For a two-pole 60 Hz alternator of 26 kW, 20,000 a year, the stator core must carry 30 mWb a pole around a rotor of 154 mm diameter and 268 mm length, with a 1 mm air gap. It is pressed into a steel shell of 276 mm bore, where a 6 × 12 mm pin entering from the shell's 284 mm outside, 167.5 mm from the core's engine end and 17° below the horizontal through its axis, on the generator's front side, locks it. It holds a main winding of 1.6 mm wire in 24 slots, with 60 mm² of copper in each, and a small auxiliary winding square to it in 12 more, and cooling air has to pass lengthwise between core and shell. The voltage must not ripple as the poles pass the slots.

The flux alternates at 60 Hz, so a solid core would overheat from eddy currents. I stamp 0.5 mm sheets of M400-50A, interlock them to 268 mm and grind the outside true to the 156 mm bore. It is 0.08 mm over the shell's bore, for the press fit.

All 36 slots sit 10° apart. The main ones are 20 mm deep and widen from 7 to 10 mm, which keeps the teeth about 7 mm wide throughout. Their 170 mm² takes the copper with liner and wedge. A 3 mm mouth lets the wire in.

With straight slots the voltage would ripple as the poles pass them. So I skew the stack by one slot, 10° over its 268 mm, with each of its 536 sheets turned 0.019° on the last. The slots then lean by 3 to 4°, which the paper liners, the wire and the wedges follow.

The auxiliary slots are only 8 mm deep. Behind them I cut six air ways, 38 mm wide and 12 mm deep, and still keep 38 mm of yoke, as behind the main slots: 0.015 / (0.268 × 0.038) = 1.5 T.

Between an outer air way and the next deep slot the yoke narrows to about 29 mm. By the same sum that short stretch sees 1.9 T, so its heating is to be tested.

The model, in CadQuery:

```python
"""Stator core. Its axis is y, with the engine end at y = 76; the generator's front is -x, and z points up."""

import cadquery as cq

SHELL_D = 284
CORE_D = 276
CORE_GRIP = 0.08
CORE_BORE = 156
CORE_Y = (76, 344)
CORE_PIN = cq.Location((0, 243.5, 0), (0, 1, 0), -107) * cq.Location((0, 0, SHELL_D / 2))
CORE_PIN_D, CORE_PIN_L = 6, 12
SLOT_R = 80
SLOT_W = 7
SLOT_FLARE = 0.15
SLOT_MOUTH = 3
SLOT_SKEW = 10  # the stack turns by one slot over its length, against ripple in the voltage
PAPER = 0.3
MAIN_DEPTH, AUXILIARY_DEPTH = 20, 8  # graded slots: the auxiliary winding lies square to the main one
MAIN_SLOTS = [side + angle for side in (0, 180) for angle in range(-55, 56, 10)]
AUXILIARY_SLOTS = [side + angle for side in (90, 270) for angle in range(-25, 26, 10)]
LENGTH = CORE_Y[1] - CORE_Y[0]


def lamination_plane():
    """The sketch plane at the engine end of the core; its (u, v) are (x, z)."""
    return cq.Workplane("XZ", origin=(0, CORE_Y[0], 0))


def drilled(diameter, depth):
    """A blind hole down z, with the drill's point."""
    return (
        cq.Workplane("XZ")
        .polyline([(0, 0), (diameter / 2, 0), (diameter / 2, -depth), (0, -depth - 0.3 * diameter)])
        .close()
        .revolve(360, (0, 0, 0), (0, 1, 0))
    )


def slot(depth):
    """A stator slot along +x: its mouth, its two flanks and its round-cornered bottom."""
    mouth, near, far = SLOT_MOUTH / 2, SLOT_W / 2, (SLOT_W + SLOT_FLARE * depth) / 2
    return (
        lamination_plane()
        .polyline([
            (CORE_BORE / 2 - 1, -mouth),
            (SLOT_R, -mouth),
            (SLOT_R, -near),
            (SLOT_R + depth, -far),
            (SLOT_R + depth, far),
            (SLOT_R, near),
            (SLOT_R, mouth),
            (CORE_BORE / 2 - 1, mouth),
        ])
        .close()
        .extrude(-LENGTH)
        .edges("|Y").edges(">X")
        .fillet(2 * PAPER)
    )


def skewed(tool):
    """A straight tool, turned about the core's axis by the skew. It runs a little past both ends, for a clean cut."""
    over = 1
    length = LENGTH + 2 * over
    outline = tool.faces("<Y").wires().val().translate(cq.Vector(0, -over, 0))
    return (
        cq.Workplane("XZ", origin=(0, CORE_Y[0] - over, 0))
        .add(outline)
        .toPending()
        .twistExtrude(-length, SLOT_SKEW * length / LENGTH)
    )


def in_slots(tool, angles):
    tool = skewed(tool)
    return [tool.rotate((0, 0, 0), (0, 1, 0), -angle).val() for angle in angles]


# air ways behind the shallow slots
air_way = (
    lamination_plane()
    .center((CORE_D / 2 - 12 + CORE_D) / 2, 0)
    .rect(CORE_D / 2 + 12, 2 * 19)
    .extrude(-LENGTH)
    .edges("|Y")
    .fillet(4)
)

openings = cq.Compound.makeCompound(
    in_slots(slot(MAIN_DEPTH), MAIN_SLOTS)
    + in_slots(slot(AUXILIARY_DEPTH), AUXILIARY_SLOTS)
    + in_slots(air_way, (70, 90, 110, 250, 270, 290))
)

stack = (
    lamination_plane()
    .circle((CORE_D + CORE_GRIP) / 2)
    .circle(CORE_BORE / 2)
    .extrude(-LENGTH)
    .cut(cq.Workplane(obj=openings))
)

pin_hole = drilled(CORE_PIN_D, CORE_PIN_L + 1).val().moved(CORE_PIN)

result = stack.cut(cq.Workplane(obj=pin_hole))
```
